Grit must not reach the gears of a robot joint, and their grease must stay in. The gap to close lies round an anodised aluminium neck of 43 mm, which turns at up to 517 rpm in either direction. Round it the housing has a groove, 46.6 mm across and 1.2 mm high, between a lip with a 44 mm bore in front and the output bearing behind.

An O-ring of 45 x 1 mm goes into the groove first. Design the ring that slides on the neck inside it; it is pushed in from the bearing's side. Friction has to stay low, because the joint must be easy to turn backwards. There is no pressure and no water, only dust and grease, at up to about 80 °C. We fit 5,000 a year.

The neck's surface runs at 3.14 x 0.043 x 517 / 60 = 1.2 m/s. A bare O-ring would drag and wear at that speed, so PTFE does the sliding and the O-ring only presses it inwards. The ring is turned from tube and parted off in one chucking.

It is 43.1 mm in the bore and 45 outside, so the wall is 0.95 mm and soft enough for the O-ring to close the last 0.1 mm onto the neck. The 1 mm cord then has 0.8 to 0.85 mm of room, a squeeze of 15 to 20 %.

At 1.1 mm high, the ring keeps 0.1 mm of end play in its groove. Its outside is wider than the lip's bore, so it can't come out forwards. A 0.15 mm chamfer on the leading outer edge lets it slip into the O-ring.

The part in CadQuery (millimetres):

```python
"""Seal slide ring."""

import cadquery as cq

END_PLAY = 0.1
FLANGE_NECK_D = 43
SLIDE_RING_D = 45
SEAL_H = 1.2

SLIDE_RING_BORE, SLIDE_RING_H = FLANGE_NECK_D + 0.1, SEAL_H - END_PLAY

slide = (
    cq.Workplane("XY")
    .circle(SLIDE_RING_D / 2)
    .extrude(SLIDE_RING_H)
    .faces("<Z")
    .edges()
    .chamfer(0.15)
    .faces(">Z")
    .workplane()
    .hole(SLIDE_RING_BORE)
)

result = slide
```
